- Job: shell of a keystone data jack. Guides and holds an RJ45 plug, mounts in a panel from behind, takes the core from the rear.
- Datum (mm): face y=0, nose underside z=0, centre x=0.
- Panel: cut-out 14.8x19.3, 1.5 thick, front at y=8.6. Face 14.5x16. Finger release under 20 N.
- Plug: opening 11.9x6.8 from z=5.5; latch slot 6.3 wide to z=13.9, 4.06 above; catch y=2.4, stop y=8.5.
- Board: z=1.5–2.7; 11.4 wide from y=2.4, 13.9 wide y=14.5–31.5; terminal tails at x=±5.3 down to z=0.9, contact tails at y=8–9.8 down to z=1.1.
- Contact carrier: 10.2 wide to z=5.3; behind y=10.9, 9.6 wide to z=9.7.
- Terminal block: 14 wide; catches 0.5 proud, z=5.4–6.5, y=27.9–29.9; tabs x=±6.25–7.35, y=11.5–14.7, z=8.1–10.3; side grooves z=3.8–5.4.
- Loads: plug 50 N out, 20 N in; 150 N down on board; 30 N rearward on terminal block, from a tug on the wires.
- V-0; 2,000,000 yearly.

Plug, board and core all enter along y, so the housing is injection moulded in V-0 polycarbonate with the mould opening that way. Side slides form the windows for the block's catches and tabs, and the undercut behind each skid's toe, 0.3 deep and 0.75 just under the nose.

The panel is held without an added piece. A rib 1.1 high hooks over the cut-out's upper edge, four ears bear on the panel's back, and a cantilever latch snaps past the lower edge. The latch is about 1.7 thick and 16.4 long from root to barb; at 4.4 N/mm, its 1.2 of release travel takes 5.3 N there, or about 10 under a finger. Skids stand about 0.1 over the lower edge, so the rib cannot drop off the upper one.

Two shoulders in the stepped notch catch the plug's latch, and two blocks at y = 8.5 stop the plug. In the tray, ledges carry the board's edges under the 150 N, gutters clear the solder tails, and rails enter the block's grooves to hold it down.

CAD program (FreeCAD, mm):

```python
"""Housing."""

import FreeCAD as App
import Part
from FreeCAD import Vector
from math import asin, cos, radians, sin, tan

DRAFT, SHUT_OFF = 0.5, 3  # on walls, and where the halves of a mould shut on each other
LEAN, SHUT_LEAN = tan(radians(DRAFT)), tan(radians(SHUT_OFF))
PLAY, FIT = 0.1, 0.2  # clearance on each side of what is centred, and at a single face
WALL = 1.1
FACE_W, FACE_H, EDGE_R = 14.5, 16.0, 0.3
PANEL_FRONT, PANEL_BACK = 8.6, 10.3
RIB_SPAN, RIB_W, RIB_H, RIB_BOW, RIB_R = 10.6, 1.6, 1.2, 1.0, 0.65
RIB_Y = PANEL_FRONT - RIB_W / 2
DIMPLE_D, DIMPLE_DEEP, DIMPLE_X, DIMPLE_Z = 2.5, 0.25, 5.3, 14.2
PORT_W, PORT_H, PORT_Z = 11.9, 6.8, 5.5
PORT_TOP = PORT_Z + PORT_H
SHOULDER_W, SHOULDER_TOP, NOTCH_W, NOTCH_TOP = 6.3, 13.9, 4.06, 15.4
NOTCH_LEAD = 1.0  # the notch's roof slopes down to a wall that fills
CATCH_Y, SILL_Y = 2.4, 2.2
STOP_Y, STOP_Z, CATCH_TOP = 8.5, 9.8, 14.95  # the plug's stops, and the roof over its latch
PORT_END = 10.8
BODY_W, BODY_R, BODY_END, BODY_BOTTOM, TRAY_TOP = 16.9, 0.6, 31.5, -2.7, 7.9
COLLAR_END, STEP_Y, FOOT_Y, FOOT_X = 14.3, 12.3, 13.9, 6.3
UPPER_EAR_Z, LOWER_EAR_Z, EAR_SLOPE, UPPER_EAR_R, LOWER_EAR_R, EAR_EDGE_R = 11.2, 4.0, 0.6, 1.9, 1.4, 0.25
WINDOW_FRONT, WINDOW_BACK, WINDOW_H, WINDOW_X = 11.3, 13.3, 2.6, 7.4
TRAY_W, COLLAR_ROOM_W, FLOOR_Z, FLOOR_UNDER, OVER_LATCH = 14.2, 12.4, 1.0, -0.6, -0.1
LEDGE_W, GUTTER_X, GUTTER_Z, RAIL_Z, RAIL_H, RAIL_W = 0.9, 4.4, 0.65, 4.0, 1.2, 0.45
SNAP_Y = 30.0
SNAP_Z = 5.4
SNAP_L = 2.0
SNAP_H = 1.1
BARB_H, BARB_LAND, LATCH_TIP, LATCH_UNDER = 0.9, 0.9, 5.2, -3.5
LATCH_W = 6.6
LATCH_T = 1.6
LATCH_ROOT = 25.0
LATCH_RISE = 0.95
LATCH_ROOM, BUMPER_W, BUMPER_Y, BUMPER_Z = 9.4, 1.2, 18.0, -0.6
TOE_X, TOE_L, TOE_Z = 6.6, 1.3, -2.35
SKID_X, SKID_Z, SKID_END = 5.85, -3.1, 13.0
BOARD_Z = 1.5
BOARD_T = 1.2
TONGUE_W = 11.4
BOARD_TOP = BOARD_Z + BOARD_T
CARRIER_W = 10.2
COMB_W = 9.6
COMB_TOP = 9.7
TAB_X = 6.25
SIDES = (-1, 1)


def mirrored(*half):
    """The corners of a symmetric outline, from those of its right half."""
    return [*half, *[(-x, *rest) for x, *rest in reversed(half)]]


EARS = [(PANEL_BACK, FACE_H + 2 * PLAY, UPPER_EAR_R), (PANEL_BACK, UPPER_EAR_Z, EAR_SLOPE),
        (WINDOW_BACK, TRAY_TOP + WINDOW_H), (WINDOW_BACK, TRAY_TOP), (STEP_Y, TRAY_TOP, EAR_SLOPE), (STEP_Y, LOWER_EAR_Z + EAR_SLOPE),
        (PANEL_BACK, LOWER_EAR_Z, EAR_SLOPE), (PANEL_BACK, FIT, LOWER_EAR_R), (FOOT_Y, 0)]
SOLE = [(PANEL_FRONT + FIT, SKID_Z), (PANEL_BACK, SKID_Z), (SKID_END, FLOOR_UNDER), (FOOT_Y + WALL, FLOOR_UNDER)]
LATCH_HEEL = (LATCH_ROOT + LATCH_T + PLAY, LATCH_UNDER + LATCH_RISE)


def section(width, height, centre, radius=0):
    """An upright rectangle, with rounded corners if it has a radius."""
    x, z = width / 2, height / 2
    wire = outline((-x, -z, radius), (x, -z, radius), (x, z, radius), (-x, z, radius))
    wire.Placement = App.Placement(centre, App.Rotation(Vector(1, 0, 0), 90))
    return wire


def band(front, back, width, low, high, lean=0, x=0, radius=0):
    """A bar about x, from front to back and from low to high; its sides lean outwards to the rear."""
    length, height = back - front, high - low
    if not lean:
        return Part.makeBox(width, length, height, Vector(x - width / 2, front, low))
    grow = length * lean
    middle = (low + high) / 2
    start = section(width, height, Vector(x, front, middle), radius)
    end = section(width + 2 * grow, height + 2 * grow, Vector(x, back, middle), radius + grow if radius else 0)
    return Part.makeLoft([start, end], True)


def pair(front, back, inner, outer, low, high, lean=0):
    """A bar on each side, from inner to outer and from low to high."""
    return Part.makeCompound(
        [band(front, back, outer - inner, low, high, lean, side * (inner + outer) / 2) for side in SIDES]
    )


def outline(*corners):
    """A polygon; a third number rounds that corner."""
    bends = []
    for i, (x, y, *rest) in enumerate(corners):
        corner = Vector(x, y, 0)
        radius = rest[0] if rest else 0
        if not radius:
            bends.append([corner])
            continue
        last, following = corners[i - 1], corners[(i + 1) % len(corners)]
        before = (Vector(last[0], last[1], 0) - corner).normalize()
        after = (Vector(following[0], following[1], 0) - corner).normalize()
        half = before.getAngle(after) / 2
        reach = radius / tan(half)
        inwards = (before + after).normalize()
        bends.append([corner + before * reach, corner + inwards * (radius / sin(half) - radius), corner + after * reach])
    edges = []
    for i, bend in enumerate(bends):
        if len(bend) == 3:
            edges.append(Part.Arc(*bend).toShape())
        edges.append(Part.LineSegment(bend[-1], bends[(i + 1) % len(bends)][0]).toShape())
    return Part.Wire(edges)


def from_side(reach, *corners):
    """A solid with this outline in y and z, which reaches equally far to both sides."""
    solid = Part.Face(outline(*corners)).extrude(Vector(0, 0, 2 * reach))
    # Turns x, y, z into y, z, x
    solid.Placement = App.Placement(Vector(-reach, 0, 0), App.Rotation(Vector(1, 1, 1), 120))
    return solid


def from_above(height, *corners):
    """A solid with this outline in x and y, from z = 0 to the height."""
    return Part.Face(outline(*corners)).extrude(Vector(0, 0, height))


def make_rib():
    """The bowed rib, with a rounded top."""
    bow_r = (RIB_SPAN**2 / 4 + RIB_BOW**2) / (2 * RIB_BOW)
    bend = asin(RIB_SPAN / 2 / bow_r)
    z = FACE_H - PLAY

    def at(radius, angle):
        return Vector(radius * sin(angle), RIB_Y - RIB_BOW + bow_r - radius * cos(angle), z)

    front, back = bow_r + RIB_W / 2, bow_r - RIB_W / 2
    end = at(bow_r, bend)
    tip_x, tip_y = end.x + RIB_W / 2 * cos(bend), end.y + RIB_W / 2 * sin(bend)
    arcs = [
        Part.Arc(at(front, -bend), at(front, 0), at(front, bend)),
        Part.Arc(at(front, bend), Vector(tip_x, tip_y, z), at(back, bend)),
        Part.Arc(at(back, bend), at(back, 0), at(back, -bend)),
        Part.Arc(at(back, -bend), Vector(-tip_x, tip_y, z), at(front, -bend)),
    ]
    rib = Part.Face(Part.Wire([arc.toShape() for arc in arcs])).extrude(Vector(0, 0, RIB_H + PLAY))
    return rib.makeFillet(RIB_R, [e for e in rib.Edges if e.BoundBox.ZMin > FACE_H])


def port_reliefs():
    """What is cored into the port from the rear: its floor behind the sill, and the way for the plug's latch through its roof."""
    end, high = PORT_END + WALL, PORT_Z + FIT
    below = from_side(PORT_W, (SILL_Y, 0), (end, 0), (end, high + (end - SILL_Y) * SHUT_LEAN), (SILL_Y, high))
    return (
        band(SILL_Y, end, PORT_W + PLAY, PORT_Z - PLAY / 2, PORT_TOP + PLAY / 2, LEAN)
        .common(below)
        .fuse(band(CATCH_Y, end, SHOULDER_W, PORT_TOP, SHOULDER_TOP, SHUT_LEAN))
    )


def latch_room():
    """The channel under the housing in which the latch lies; it narrows from the skids to the latch's root."""
    x = (LATCH_ROOM - PLAY) / 2
    plan = mirrored((x + (PANEL_FRONT - LATCH_TIP) * SHUT_LEAN, LATCH_TIP), (x - (LATCH_ROOT - PANEL_FRONT) * SHUT_LEAN, LATCH_ROOT))
    return band(LATCH_TIP, LATCH_ROOT, LATCH_ROOM, LATCH_UNDER - BARB_H, OVER_LATCH, -LEAN).common(
        from_above(LATCH_UNDER - BARB_H, *plan)
    )


def snap_windows():
    """A window through each wall of the tray, for the block's catches."""
    return pair(SNAP_Y - SNAP_L - 2 * FIT, SNAP_Y, TRAY_W / 2, BODY_W, SNAP_Z - FIT, SNAP_Z + SNAP_H + FIT)


def make_skids():
    """Rigid feet that lead the jack into the cut-out and stand on its lower edge, so that the rib cannot drop off the upper one."""
    toe, end = LATCH_TIP + TOE_L, FOOT_Y + WALL
    side = [(LATCH_TIP, 0), (LATCH_TIP, TOE_Z, BODY_R), *SOLE, (end, 0)]
    plan = mirrored((TOE_X, LATCH_TIP, EDGE_R), (TOE_X, toe, EDGE_R), (SKID_X, toe + FIT), (SKID_X, end))
    return from_side(TOE_X, *side).common(from_above(SKID_Z, *plan))


def make_latch():
    """The housing's panel latch: a cantilever with a barb, and a ramp up to its tip. It rises to its root, so that the tray takes the punch on a bench."""
    back, barb, heel = LATCH_UNDER + LATCH_T, LATCH_UNDER - BARB_H, LATCH_HEEL[0]
    side = [(LATCH_TIP, back), (LATCH_TIP, back - EDGE_R, EDGE_R), (PANEL_FRONT - BARB_LAND, barb, BODY_R), (PANEL_FRONT, barb, FIT),
            (PANEL_FRONT, LATCH_UNDER), (*LATCH_HEEL, LATCH_T + BODY_R), (heel, 0), (LATCH_ROOT, 0), (LATCH_ROOT, back + LATCH_RISE, BODY_R)]
    plan = mirrored((LATCH_W / 2, LATCH_TIP), (LATCH_W / 2 + FIT, LATCH_ROOT), (LATCH_W / 2 + FIT, heel))
    return from_side(LATCH_W, *side).common(from_above(barb, *plan))


tray_l, tray_x = BODY_END - COLLAR_END, TRAY_W / 2
top, under, floor = EARS[0][1], BODY_BOTTOM - WALL, FLOOR_Z - 1.5 * PLAY

# Keystone nose
nose = band(0, COLLAR_END, FACE_W, 0, FACE_H, LEAN, radius=EDGE_R)
nose = nose.makeFillet(EDGE_R / 2, [e for e in nose.Edges if e.BoundBox.YMax < PLAY])
# Collar, whose four ears bear on the back of the panel, and tray
collar = from_side(
    BODY_W,
    *EARS, (FOOT_Y, under), (BODY_END, under), (BODY_END, TRAY_TOP - tray_l * LEAN), (COLLAR_END, TRAY_TOP), (COLLAR_END, top)
)
# Draft from the rib to the rear
high, low = FACE_H + 2 * RIB_Y * LEAN, BODY_BOTTOM - BODY_END * LEAN / 2
housing = nose.fuse(collar).common(
    band(0, BODY_END, BODY_W + 2 * COLLAR_END * LEAN, low, high, -LEAN, radius=BODY_R)
).removeSplitter()
ear_edges = []
for e in housing.Edges:
    halfway = e.getParameterByLength(e.Length / 2)
    point, tangent = e.valueAt(halfway), e.tangentAt(halfway)
    if abs(point.x) > BODY_W / 2 - BODY_R and point.y < FOOT_Y + PLAY and abs(tangent.y) < 0.99:
        ear_edges.append(e)
housing = housing.makeFillet(EAR_EDGE_R, ear_edges)
# Bowed rib that hooks through the panel
housing = housing.fuse(make_rib())
# Round dimples beside the notch
for side in SIDES:
    housing = housing.cut(
        Part.makeCylinder(DIMPLE_D / 2, DIMPLE_DEEP, Vector(side * DIMPLE_X, 0, DIMPLE_Z), Vector(0, 1, 0))
    )

# RJ45 port, its stepped latch notch, and the plug's stops
notch = from_side(
    NOTCH_W / 2,
    (0, STOP_Z), (CATCH_Y, STOP_Z), (CATCH_Y, CATCH_TOP), (NOTCH_LEAD, CATCH_TOP), (0, NOTCH_TOP)
)
housing = (
    housing
    .cut(band(0, PORT_END, PORT_W + PLAY, PORT_Z - PLAY / 2, PORT_TOP + PLAY / 2, -LEAN))
    .cut(band(0, CATCH_Y, SHOULDER_W, STOP_Z, SHOULDER_TOP))
    .cut(notch)
    .fuse(pair(STOP_Y, PORT_END, SHOULDER_W / 2 + PLAY, PORT_W / 2 + PLAY, STOP_Z, PORT_TOP + PLAY))
)
# Room for the plug's latch behind the catches, cored out to both sides
housing = housing.cut(port_reliefs()).cut(
    band(CATCH_Y, COLLAR_END, PORT_W, PORT_TOP + WALL + PLAY, CATCH_TOP, LEAN)
)
# Opening in the back wall for the carrier's comb
housing = housing.cut(band(PORT_END, PORT_END + WALL, COMB_W + 2 * PLAY, PORT_Z, COMB_TOP + FIT))
# Room for the carrier, with grooves for the board's tongue
housing = (
    housing
    .cut(band(SILL_Y, COLLAR_END, TONGUE_W + 2 * FIT, BOARD_Z, BOARD_TOP + FIT, LEAN))
    .cut(band(SILL_Y, COLLAR_END, CARRIER_W + 2 * FIT, BOARD_TOP, PORT_Z + PLAY, LEAN))
    .cut(band(SILL_Y, COLLAR_END, TONGUE_W - 2 * LEDGE_W, FLOOR_Z, BOARD_TOP, LEAN))
    .cut(band(PORT_END + WALL, COLLAR_END, COLLAR_ROOM_W, BOARD_Z - 2 * PLAY, CATCH_TOP + PLAY))
)
# Grooves for the block's tabs, which open as windows between the ears
housing = housing.cut(pair(WINDOW_FRONT, COLLAR_END, TAB_X - FIT, WINDOW_X, TRAY_TOP, TRAY_TOP + WINDOW_H))

# Tray: gutters clear the terminals' tails, rails hold the block down, and ledges carry the board under the punch
ledge = from_above(
    BOARD_Z,
    (tray_x - LEDGE_W, COLLAR_END), (tray_x + RAIL_W, COLLAR_END), (tray_x + RAIL_W, BODY_END), (tray_x - LEDGE_W + tray_l * LEAN, BODY_END)
)
housing = (
    housing
    .cut(band(COLLAR_END, BODY_END, TRAY_W, RAIL_Z + RAIL_H, top, LEAN))
    .cut(band(COLLAR_END, BODY_END, TRAY_W - 2 * RAIL_W, floor, RAIL_Z + 2 * RAIL_H, LEAN))
    .cut(pair(COLLAR_END, BODY_END, GUTTER_X, tray_x, GUTTER_Z, RAIL_Z, LEAN))
    .fuse(ledge)
    .fuse(ledge.mirror(Vector(0, 0, 0), Vector(1, 0, 0)))
    .cut(snap_windows())
)
# Hollow underside
housing = (
    housing
    .cut(band(FOOT_Y + WALL, BODY_END, TRAY_W, under, FLOOR_UNDER, LEAN))
    .cut(band(FOOT_Y, FOOT_Y + WALL, 2 * FOOT_X, under, FLOOR_UNDER))
    .fuse(make_skids())
    .cut(latch_room())
)
# A bumper over the latch keeps a thumb from overbending it
housing = housing.fuse(band(BUMPER_Y, LATCH_ROOT + PLAY, BUMPER_W, BUMPER_Z, 0, LEAN))
housing = housing.fuse(make_latch())

result = housing.removeSplitter()
Part.show(result)
```
